A mapping camera takes colour pictures through three glass filters, one after another. A small geared stepper motor swings them in front of the lens. Design what carries the filters.

- Motor shaft: 3.02 mm, the datum axis. 0.05 N m, 120°/s, endless rotation.
- Lens axis: parallel to the shaft, 19 mm from it. The lens ends 2 mm behind the part.
- Filters: three discs, 16 mm across and 2 mm thick, evenly spaced.
- The shaft reaches 3 mm past the part's rear face.
- Nearest fixed wall: 34 mm from the shaft's axis.
- Sealed, dry housing under gamma radiation.
- Quantity: one a year.

The motor is weak, so the carrier should be light. Radiation makes plastics doubtful, and 3 mm aluminium 6061 can be laser-cut to any outline at no extra cost.

Instead of a full disc I use a hub of radius 13 with three round lobes, centred 19 mm out. Each lobe leaves a rim of 2.4 mm round its filter. The wheel sweeps a radius of 29.5, which clears the wall by 4.5 mm.

The filter holes are 16.2, giving the glass 0.1 all round for adhesive. At 3 mm the plate is thicker than the glass, so the filters can sit below both faces, safe from the lens and from fingers.

The bore is reamed to 3.00 after cutting. It presses onto the 3.02 shaft and needs no hub or set screw.

The model, in CadQuery:

```python
"""Filter wheel."""

import cadquery as cq

FILTER_OFFSET = 19
FILTER_D = 16
FILTER_WHEEL_T = 3


def make_filter_wheel():
    seats = cq.Workplane("XY").polarArray(FILTER_OFFSET, 0, 360, 3)
    rims = seats.circle(FILTER_D / 2 + 2.5).extrude(FILTER_WHEEL_T)
    filters = seats.circle(FILTER_D / 2 + 0.1).extrude(FILTER_WHEEL_T)
    bore = cq.Workplane("XY").circle(3 / 2).extrude(FILTER_WHEEL_T)
    return (
        cq.Workplane("XY")
        .circle(13)
        .extrude(FILTER_WHEEL_T)
        .union(rims)
        .cut(filters)
        .cut(bore)
    )


result = make_filter_wheel()
```
